Design the part that takes a robot wrist's torque from its gear to the next link. Datum: the gear ring's outer face, positive outward.

- Gear ring: 50 mm across, reaching to -6, with eight clearance holes on 44 mm for M3 x 20 screws that end in threads behind it. The bearing ring with these threads, 54 mm across, also grips the gear ring's end and reaches out to -4.8.
- Ball bearing: 26 mm across, 0.5 to 5.5; a spring washer fills 5.5 to 7.
- Seal: lip for 58 mm, -2.6 to 1.4. It already sits in the housing when your piece enters it from outside, gear side first. A wear ring on the housing, with a 65 mm bore, reaches out to 2.8.
- Next link: a collar with a 67 mm bore from 3 to a ledge at 10, whose hole is 56 mm. Eight radial M3 screws at 6.5, and a slot for a 3 mm pin at radius 30.75, 22.5° from the nearest screws.
- Wire tube: 13.96 mm, bonded in from 7 to 13.

The brake slips at 33 Nm, at most 41. 12,000 a year.

The part carries short threads and a rubbing seal, so it is turned from 7075-T6, milled, and hard anodised for the seal's track.

A 50.02 mm recess, 4.5 mm deep, centres the gear ring. Its rim ends in a cone, which opens the seal's lip as the flange enters. Inside lie the bearing's seat and a 14 mm bore for the tube, carried on by a hub of 18 mm.

The spigot is 66.96 mm across and 7 mm long, with eight radial threads 8 mm deep. The gear screws lie midway between these and are sunk in 6 mm counterbores. At 1.7 Nm each pulls about 2.8 kN; with friction of 0.12, eight of them hold 8 × 2,800 × 0.12 × 0.022 = 59 Nm, above the 41 asked.

CAD program (FreeCAD, mm):

```python
"""Small output flange. The brief's datum, the gear ring's outer face, is z = -46 here, and outward is -z."""

import math
import FreeCAD as App
import Part
from FreeCAD import Vector


class Sizes:
    """A named set of sizes."""


EASE = 0.3
LEAD_IN = 0.5
SLIP = 0.04
PILOT = 0.02
BEARING_FIT = 0.012  # the outer rings slide in H7 seats
PITCH = {2.5: 0.45, 3: 0.5, 4: 0.7, 5: 0.8, 6: 1, 8: 1.25}
CLEARANCE = {2.5: 2.9, 3: 3.4, 4: 4.5, 5: 5.5, 6: 6.6}
COUNTERBORE = {3: 6, 4: 7.5}
SPIGOT_D = 67
SPIGOT_LENGTH = 7
LEDGE = Sizes()
LEDGE.bore = 56
KEY_PIN = Sizes()
KEY_PIN.d = 3
KEY_PIN.seated = 4.5
KEY_PIN.at = (SPIGOT_D + LEDGE.bore) / 4
WRIST_SCREWS = 8
WRIST_SCREW_ANGLES = [(k + 0.5) * 360 / WRIST_SCREWS for k in range(WRIST_SCREWS)]
WRIST_SCREW_AT = 3.5
WRIST_THREAD = 8
SMALL = Sizes()
SMALL.face = -49
SMALL.gear = -46
SMALL.flange_d = 58
SMALL.hub_d = 18
SMALL.hub = 10
SMALL.spline_od = 50
SMALL.screw = 3
SMALL.spline_pcd = 44
SMALL.spline_screws = WRIST_SCREWS
SMALL.tube_od = 13
SMALL.bearing_od = 26
SMALL.bearing = 5
SPLINE_RECESS = 4.5
SEAL_LEAD_IN = (0.8, 2)
WAVE_GAP = 1.5

s = SMALL
# heights of the faces that the parts stack on
s.front_bearing = s.gear - 0.5 - s.bearing
s.tube_seat = s.front_bearing - WAVE_GAP
s.underside = s.face - SPIGOT_LENGTH
s.screw_seat = s.underside + s.screw + 0.2
s.bearing_seat = s.bearing_od + BEARING_FIT


def polar(radius, angle, z=0):
    return Vector(radius * math.cos(math.radians(angle)), radius * math.sin(math.radians(angle)), z)


def spaced(count, first=0):
    return [first + 360 * k / count for k in range(count)]


def radial(radius, angle, z):
    """A place on a cylinder, with its z pointing outward."""
    turn = App.Rotation(Vector(0, 0, 1), angle) * App.Rotation(Vector(0, 1, 0), 90)
    return App.Placement(polar(radius, angle, z), turn)


def half_section(corners):
    """The section of a round piece from (radius, z) corners; a third number chamfers a corner or, if negative, rounds it."""
    points = [Vector(corner[0], 0, corner[1]) for corner in corners]
    bends = []
    for i, corner in enumerate(corners):
        point = points[i]
        if len(corner) == 2:
            bends.append((point, point, None))
            continue
        ease = corner[2]
        back = (points[i - 1] - point).normalize()
        ahead = (points[(i + 1) % len(points)] - point).normalize()
        half = back.getAngle(ahead) / 2
        reach = ease if ease > 0 else -ease / math.tan(half)
        start, end = point + back * reach, point + ahead * reach
        if ease > 0:
            bend = Part.LineSegment(start, end)
        else:
            middle = point + (back + ahead).normalize() * (-ease / math.sin(half) + ease)
            bend = Part.Arc(start, middle, end)
        bends.append((start, end, bend))
    edges = []
    last = bends[-1][1]
    for start, end, bend in bends:
        edges.append(Part.LineSegment(last, start).toShape())
        if bend:
            edges.append(bend.toShape())
        last = end
    return Part.Face(Part.Wire(edges))


def drilled_depth(d, thread):
    return thread + 1.6 * PITCH[d]


def tapped_hole(d, thread):
    """A blind thread that runs down from z = 0, with the tap drill's run-out."""
    core, depth = (d - PITCH[d]) / 2, drilled_depth(d, thread)
    section = half_section([(0, 0), (d / 2, 0), (d / 2, -thread), (core, -thread), (core, -depth),
                            (0, -depth - core * math.tan(math.radians(20)))])
    return section.revolve(Vector(0, 0, 0), Vector(0, 0, 1), 360)


def output_flange_section(s):
    """It enters the output seal from outside, cone first."""
    top, hub_end, bore, track = s.gear + SPLINE_RECESS, s.face - s.hub, (s.tube_od + 1) / 2, s.flange_d / 2
    spigot = (SPIGOT_D - SLIP) / 2
    outside = [(s.hub_d / 2, s.underside), (spigot, s.underside, LEAD_IN), (spigot, s.face), (track, s.face)]
    return [(bore, hub_end, EASE), (s.hub_d / 2, hub_end, 1), *outside, (track, top - SEAL_LEAD_IN[1], -1), (track - SEAL_LEAD_IN[0], top),
            ((s.spline_od + PILOT) / 2, top, EASE), ((s.spline_od + PILOT) / 2, s.gear), (s.bearing_seat / 2, s.gear, LEAD_IN),
            (s.bearing_seat / 2, s.tube_seat), (bore, s.tube_seat, EASE)]


def spline_holes(s, z):
    return [polar(s.spline_pcd / 2, angle, z) for angle in spaced(s.spline_screws)]


flange = half_section(output_flange_section(s)).revolve(Vector(0, 0, 0), Vector(0, 0, 1), 360)

hole = tapped_hole(3, WRIST_THREAD)
for angle in WRIST_SCREW_ANGLES:
    place = radial(SPIGOT_D / 2, angle, s.face - WRIST_SCREW_AT)
    flange = flange.cut(hole.transformed(place.toMatrix()))

flange = flange.cut(Part.makeCylinder(KEY_PIN.d / 2, KEY_PIN.seated, Vector(KEY_PIN.at, 0, s.underside)))

for seat in spline_holes(s, s.screw_seat):
    flange = flange.cut(Part.makeCylinder(CLEARANCE[s.screw] / 2, s.gear - s.screw_seat, seat))
    flange = flange.cut(Part.makeCylinder(COUNTERBORE[s.screw] / 2, 2 * s.screw, seat, Vector(0, 0, -1)))

result = flange
Part.show(result)
```
